A laser scanner of 0.2 kg stands on top of a robot's mast, and this part joins the two. Take the scanner head's axis as datum, with y toward the tail.

The scanner comes with four M2.5 x 30 screws at (±20, -41.5) and (±28, 27.5). They reach 2.5 mm below its feet. Its motor, 32 mm across at (0, -47), hangs to 2 mm above the feet's level.

The mast ends in three steel feet. They have M3 threads at (0, -13) and (±15.3, 16), and 4.1 mm holes at (0, -23) and (±24, 21). When the scanner has been off for repair, its heading must return within 0.3 degrees at this joint.

The scanner's lead, with a micro USB plug on it, comes up near (-11, 0). The robot is used indoors and gets knocked. Fifty are needed a year.

Heading and thread depth settle this part. It is 2.5 mm 5052 aluminium, laser-cut and then tapped. That thickness gives the M2.5 screws one full diameter of thread, and their ends finish flush underneath.

Screws in clearance holes would let the scanner turn, so three 4.5 mm holes take pressed-in pilot pins that enter the feet's 4.1 mm holes. A 4 mm pin has 0.05 mm of play to each side. At 28 mm from the pins' middle that is 0.1 degrees each way.

Three 3.4 mm holes pass the M3 screws into the feet. All heads stay clear of the low motor. A 14 mm hole at (-11, 0) lets the lead's plug through, and a slit grommet closes it afterwards.

The outline is about 68 x 101 mm, narrow at the motor and rounded at every corner. It runs just outside the scanner's screws.

The model, in build123d:

```python
"""Scanner plate."""

from build123d import *

DECK_T = 2.5
CLEAR = {2.5: 2.9, 3: 3.4, 4: 4.5, 5: 5.5, 8: 8.3, 12: 12.3, 22: 22.3}
PILOT_SHANK_D = 4.5
LEAD_HOLE_D = 14
SCANNER_LEAD_AT = (-11, 0)  # from the head's axis
FOOT_SCREW = 10
MASTS = [(0, 148, 0), (24, 192, 120), (-24, 192, -120)]
SCANNER_Y = 171
SCANNER_SCREWS = [(-20, -41.5), (20, -41.5), (-28, 27.5), (28, 27.5)]  # RPLIDAR A1
SCANNER_PLATE = [(14, -68, 17), (35, -14, 110), (33, 33, 5)]  # half outline: x, y, radius


def spots(place, points):
    return [tuple((place * Pos(*point)).position)[:2] for point in points]


def shifted(at, points):
    return [(at[0] + x, at[1] + y) for x, y in points]


def standing(posts, z=0):
    return [Pos(x, y, z) * Rot(0, 0, turn) for x, y, turn in posts]


def foot_screws(posts, side=1):
    return [spots(place, [(0, side * FOOT_SCREW)])[0] for place in standing(posts)]


MAST_PILOTS = [(x, y) for x, y, _ in MASTS]


def rounded_outline(corners):
    """A closed outline through corners (x, y, radius), counter-clockwise."""
    with BuildSketch() as outline:
        Polygon(*[corner[:2] for corner in corners], align=None)
        for x, y, radius in corners:
            if radius:
                fillet(outline.vertices().sort_by_distance((x, y, 0))[0], radius)
    return outline.sketch


def mirrored(half):
    return half + [(-x, y, radius) for x, y, radius in reversed(half)]


def holes(points, diameter, z=0):
    """Through holes along z in the part that is being built."""
    with Locations(*[(x, y, z) for x, y in points]):
        Hole(diameter / 2)


with BuildPart() as plate:
    extrude(rounded_outline(mirrored(SCANNER_PLATE)), DECK_T)
    holes(SCANNER_SCREWS, 2.5)  # M2.5
    holes(shifted((0, -SCANNER_Y), foot_screws(MASTS)), CLEAR[3])
    holes(shifted((0, -SCANNER_Y), MAST_PILOTS), PILOT_SHANK_D)
    holes([SCANNER_LEAD_AT], LEAD_HOLE_D)

result = plate.part
```
